The user of a lawn robot turns a dial to set the cutting height. This part turns that motion into lift.

All sizes from the blade axis; z = 0 is the shoulder that the part rests on.
- Guide: fixed tube, 84.9 mm outside at z 0 and slightly narrower above; the shoulder reaches a radius of 46.5
- Input: pinion with 18 teeth, module 2, 8 mm wide from z 0, 72 mm from the axis at 106°; it turns 135° either way from the middle, where a gap between its teeth faces the axis
- Output: three lugs at 80°, 200° and 320°, 4 mm wide with round undersides, out to radius 47. They slide only vertically, their centres at z 34 ± 15.
- Load: the blade unit's weight, 14 N
- A fixed cover lies over the teeth at z 8.4, outside radius 47.4
- Some grass dust, no grease
- 20,000 a year

A centre distance of 72 mm with an 18-tooth pinion gives 54 teeth here, so the part turns 45° either way. It has to lift 15 mm in that angle: a lead of 120 mm a turn, or about 23° at the lugs. Three equal ramps fit in one turn. Each runs at least 6° past the working range at both ends, so a lug never leaves its ramp.

At that slope the 14 N weight turns the ring back with 0.27 N m less friction. The ramps do not lock, and the dial must hold them.

Acetal slides dry on the lugs and the tube, and it moulds accurate teeth. Gear and ramps are one piece with a single direction of pull; the ramps face up and their ends lean by 1°. The bore is 85.4 mm at its narrowest, 0.3 mm clear of the tube all round. A groove from below leaves a 3 mm web between sleeve and teeth, which avoids a thick section that would sink and distort them.

The model, in CadQuery:

```python
"""Height ring. A gear with three helical ramps, on which the blade unit's lugs ride. Its underside, the brief's z = 0, lies at z = 111 here."""

import math
import cadquery as cq

MODULE, PINION_TEETH, RING_TEETH = 2, 18, 54
SPINDLE_BEARING = -74  # direction from the dial to the blade spindle
DIAL_TURN = 135
CUT_HEIGHT = 45
CUT_TRAVEL = 15
RAMP_LEAD = 360 * CUT_TRAVEL / (DIAL_TURN * PINION_TEETH / RING_TEETH)
WELL_R = 38.05
GEAR_Z = 111
GEAR_WIDTH = 8
LUGS, LUG_R = (80, 200, 320), 2
LUG_Z = CUT_HEIGHT + 100


def polar(r, angle):
    return r * math.cos(math.radians(angle)), r * math.sin(math.radians(angle))


def turned(profile):
    """The profile (radius, z) revolved about an upright axis."""
    return cq.Workplane("XZ").polyline(profile).close().revolve(360, (0, 0, 0), (0, 1, 0))


def gear_outline(teeth, first):
    """Involute teeth of 20 degrees with 0.3 of backlash in the pair; the first stands in that direction."""
    pitch = MODULE * teeth / 2
    base, root, tip = pitch * math.cos(math.radians(20)), pitch - 1.25 * MODULE, pitch + MODULE

    def involute(r):
        a = math.acos(base / r)
        return math.degrees(math.tan(a) - a)

    def half(r):
        return 90 / teeth - math.degrees(0.075 / pitch) + involute(pitch) - involute(r)

    outline = cq.Workplane("XY", origin=(0, 0, GEAR_Z))
    for k in range(teeth):
        centre = first + 360 * k / teeth
        rise, fall = ([polar(r, centre + way * half(r)) for r in (root, pitch, tip)] for way in (-1, 1))
        outline = outline.moveTo(*rise[0]) if k == 0 else outline.lineTo(*rise[0])
        outline = outline.threePointArc(rise[1], rise[2]).lineTo(*fall[2]).threePointArc(fall[1], fall[0])
    return outline.close()


top, bore = GEAR_Z + GEAR_WIDTH, WELL_R + 4.65
under_lug = LUG_Z - LUG_R * math.hypot(1, RAMP_LEAD / (2 * math.pi * bore))
reach = DIAL_TURN * PINION_TEETH / RING_TEETH + 7
crest = under_lug + RAMP_LEAD * (reach - 1) / 360

ring = (
    gear_outline(RING_TEETH, SPINDLE_BEARING + 180)
    .extrude(GEAR_WIDTH)
    .union(turned([(0, top), (46.5, top), (46.1, crest), (0, crest)]))
    .cut(turned([(0, GEAR_Z - 1), (bore + 0.1, GEAR_Z - 1), (bore, top - 3), (bore + 0.45, crest + 1), (0, crest + 1)]))
    .cut(turned([(46.3, GEAR_Z - 1), (49, GEAR_Z - 1), (48.9, top - 3), (46.4, top - 3)]))
)

section = cq.Wire.makePolygon(
    [cq.Vector(40, 0, 0), cq.Vector(49, 0, 0), cq.Vector(49, 0, 45), cq.Vector(40, 0, 45)], close=True
).moved(cq.Location((0, 0, 0), (1, 0, 0), 1))
turns = [reach * (k / 6 - 1) for k in range(13)]
ramp = cq.Workplane(
    obj=cq.Solid.makeLoft(
        [section.moved(cq.Location((0, 0, under_lug + RAMP_LEAD * turn / 360), (0, 0, 1), turn)) for turn in turns]
    )
)
for lug in LUGS:
    ring = ring.cut(ramp.rotate((0, 0, 0), (0, 0, 1), lug))

result = ring
```
